We need the seal that keeps an explosion inside the box from passing along a cable's inner sheath. Sheaths measure 6.5 to 11.4 mm, and one seal must suit them all. The cable is pushed through by hand from the cone's side.

Datum is the flat step in the brass body on which the seal sits, 16 mm inside and 18 mm outside.
- Toward the cable: an 18 mm bore. The armour cone enters it with a nose 14.4 mm across, 3.2 mm long, rounded 0.5 mm and bored 11.5 mm. The face behind the nose stops 5.0 mm from the datum.
- Toward the box: a 16 mm bore for 5.3 mm, narrowing to 15 mm over the next 1 mm.

Pressure is 30 bar from the box side, at -50 to +70 °C. Seal and cone must stay in the body when the gland is handled open. Quantity: 20,000 a year.

A stretched lip covers the range without any squeezing travel. Its bore is 5.8 mm, so it stretches 12% on the thinnest sheath and 97% on the thickest. Silicone of 65 Shore A takes that and stays soft in the cold.

The lip sits at the end of a snout that tapers from 15.2 to 8.6 mm over 8 mm toward the box. Pressure around the snout presses it onto the sheath. A funnel from 11.5 mm leads the cable in.

The rim is 18.4 mm outside and 14 mm in the socket, 2.2 mm thick in a 1.8 mm gap. That 18% squeeze seals it and holds it on the nose and in the body. Its 5.4 mm length is pressed to 5.0.

It is compression-moulded, with the main parting line at the rim's end face. The core for the bore meets the cavity at the lip's tip, so the flash on that 5.8 mm edge must be trimmed without nicking the lip. Holding 30 bar on both extreme sheaths is still to be tested.

The part in CadQuery (millimetres):

```python
"""Inner seal."""

import cadquery as cq

FINE_EDGE = 0.2
ROOT_R = 0.5
SEAL_BORE = 18
LIP_BORE, LIP_D, LIP_L = 5.8, 8.6, 5
SNOUT_D, SNOUT_L = 15.2, 8  # points into the enclosure, so that an explosion presses it tighter
RIM_L, RIM_GRIP = 5.4, 0.4  # tight on the cone's nose and in the body, so that neither falls out
CONE_BORE = 11.5
NOSE_D = 14.4
NOSE_L = 3.2


def turned(*points):
    """A half section through (diameter, z) points, closed along the axis and revolved."""
    half = [(0, points[0][1]), *[(d / 2, z) for d, z in points], (0, points[-1][1])]
    return cq.Workplane("XZ").polyline(half).close().revolve(360, (0, 0, 0), (0, 1, 0))


def rims(body, *places):
    """The round edges at the given (diameter, z) places."""
    return body.edges("%CIRCLE").filter(
        lambda edge: any(abs(2 * edge.radius() - d) + abs(edge.Center().z - z) < 0.001 for d, z in places)
    )


rim_d, rim_bore, back = SEAL_BORE + RIM_GRIP, NOSE_D - RIM_GRIP, RIM_L - NOSE_L

# Snout and rim
seal = turned((LIP_D, -SNOUT_L), (SNOUT_D, 0), (rim_d, 0), (rim_d, RIM_L))
# Lip, the funnel that leads the cable in, and the socket for the cone's nose
seal = seal.cut(turned((LIP_BORE, -SNOUT_L), (LIP_BORE, LIP_L - SNOUT_L), (CONE_BORE, back),
                       (rim_bore, back), (rim_bore, RIM_L)))
seal = rims(seal, (rim_d, 0)).chamfer(FINE_EDGE)
seal = rims(seal, (SNOUT_D, 0), (rim_bore, back)).fillet(ROOT_R)

result = seal
```
